On a ball screw that turns at 3,000 rpm, something must carry axial force from the screw's shoulder to the inner ring of its thrust bearing. The screw is 12 mm across, with two ball grooves 10.2 mm across at their root, and steps down to a 10 mm journal; the bearing's ring has a 10 mm bore and is 15 mm outside. A lock nut clamps the stack with 2 kN, the thrust peaks at 635 N, and a stationary ring with a 15.5 mm bore surrounds the place; 2,000 are needed a year.

The shoulder is only 1 mm wide, and ball grooves and edge breaks leave about half of its 35 mm². A bearing ring set straight on it would rest on scraps of an edge. A plain steel collar bridges them: it takes (2,000 + 635) N / 17 mm² = 155 MPa at peak thrust on the screw's side, which free-cutting steel bears, and offers the bearing an unbroken face.

It is 14.5 mm outside, just within the bearing's inner ring, and runs 0.5 mm clear of the stationary bore. The length is 4 mm. A bore of 10.02 mm slides on the journal and keeps the collar central.

The bore's edges are broken by only 0.1 mm, because a normal chamfer would waste what is left of the shoulder. Both ends are alike, so it cannot go on the wrong way round. It is turned from bar and faced parallel, since a wedge would tilt the bearing.

CAD program (OpenSCAD, mm):

```openscad
// Bearing collar. Its bore's edges are only broken, so that either face seats on all that the ball grooves leave of the screw's shoulder.

$fn = 96;

edge = 0.3;
slip = 0.02;  // play on the journal, added to the bore
journal_d = 10;
collar_d = 14.5;
collar_bore = journal_d + slip;
collar_l = 4;
collar_edge = 0.1;

// The profile that is revolved about Z, as (radius, z) points.
module half_section() {
    bore_r = collar_bore / 2;
    collar_r = collar_d / 2;
    polygon([
        [bore_r, collar_edge],
        [bore_r + collar_edge, 0],
        [collar_r - edge, 0],
        [collar_r, edge],
        [collar_r, collar_l - edge],
        [collar_r - edge, collar_l],
        [bore_r + collar_edge, collar_l],
        [bore_r, collar_l - collar_edge]
    ]);
}

rotate_extrude() half_section();
```
